- The rear cover's wall on a tilting drum cooker; it encloses the motor that turns the pot.
- Datum: drum axis and the casing's rear edge, distances to the rear.
- Casing outline: 350 mm wide, round on top (radius 175), flat 204 below the axis, lower corners of radius 100. The cover must continue it.
- Inside: a gearbox reaches 80 mm back. Its 58 mm motor hangs down to 150 below the axis, 25 to 83 mm back.
- The rear end is closed by a plate with a 120 mm square fan, 25 deep, on its inside.
- Motion: the head turns about a pivot 125 mm ahead of the edge and 40 below the axis, until the mouth points 49° up. The cover must then stay 100 mm above a deck that lies 385 below the pivot.
- Steam and grease. Make 600 a year.

Gearbox and fan set the length: 80 mm, then 25 mm of fan and some air between them, so the wall is 120 mm long and starts 1 mm behind the casing.

A straight cover of that length would come within 92 mm of the deck with the mouth fully up. I draw every side in by 54 mm, and the lower rear edge then clears it by 127 mm. The end is still 242 mm wide and 271 mm high, ample for the fan, and the motor's end keeps at least 14 mm from the sloping floor.

Drawing all sides in equally keeps the shape easy to make: flats joined by parts of cones, which unroll into one flat blank. So 1 mm stainless 304 is laser-cut, rolled in steps and closed by one butt weld in the middle of the flat bottom, where it shows least. No forming tool is needed.

CAD program (build123d, mm):

```python
"""Cover cone; z runs forward along the drum axis from the casing's rear edge, so the cover lies at negative z, and y points down to the flat bottom."""

import math
from build123d import *

SKIN = 1  # sheet gauge
SEAM = 0.2  # root gap of a butt weld
SHROUD_R = 175
SHROUD_FLAT = 204
SHROUD_CORNER = 100
COVER_GAP = 1
COVER_L = 120
COVER_TAPER = 54
COVER_END = -COVER_GAP - COVER_L
COVER_SLOPE = math.atan2(COVER_TAPER, COVER_L)

inward, onward = SKIN * math.cos(COVER_SLOPE), SKIN * math.sin(COVER_SLOPE)
wide, narrow = SHROUD_FLAT, SHROUD_FLAT - COVER_TAPER
side, drop = SHROUD_R - SHROUD_CORNER, SHROUD_FLAT - SHROUD_CORNER

def wall(plane, centre):
    """The leaning wall's section, moved in by centre from its place at the flat bottom."""
    with BuildSketch(plane) as section:
        Polygon((narrow - centre, COVER_END), (wide - centre, -COVER_GAP), (wide - centre - inward, onward - COVER_GAP), (narrow - centre - inward, COVER_END + onward), align=None)
    return section.sketch

with BuildPart() as cone:
    extrude(wall(Plane.YZ.offset(SEAM / 2), 0), side - SEAM / 2, dir=(1, 0, 0))
    revolve(wall(Plane((side, drop, 0), (1, 0, 0), (0, -1, 0)), drop), Axis((side, drop, 0), (0, 0, 1)), 90)
    extrude(wall(Plane.XZ, SHROUD_FLAT - SHROUD_R), drop, dir=(0, 1, 0))
    revolve(wall(Plane.XZ, SHROUD_FLAT - SHROUD_R), -Axis.Z, 90)
    mirror(about=Plane.YZ)

result = cone.part
```
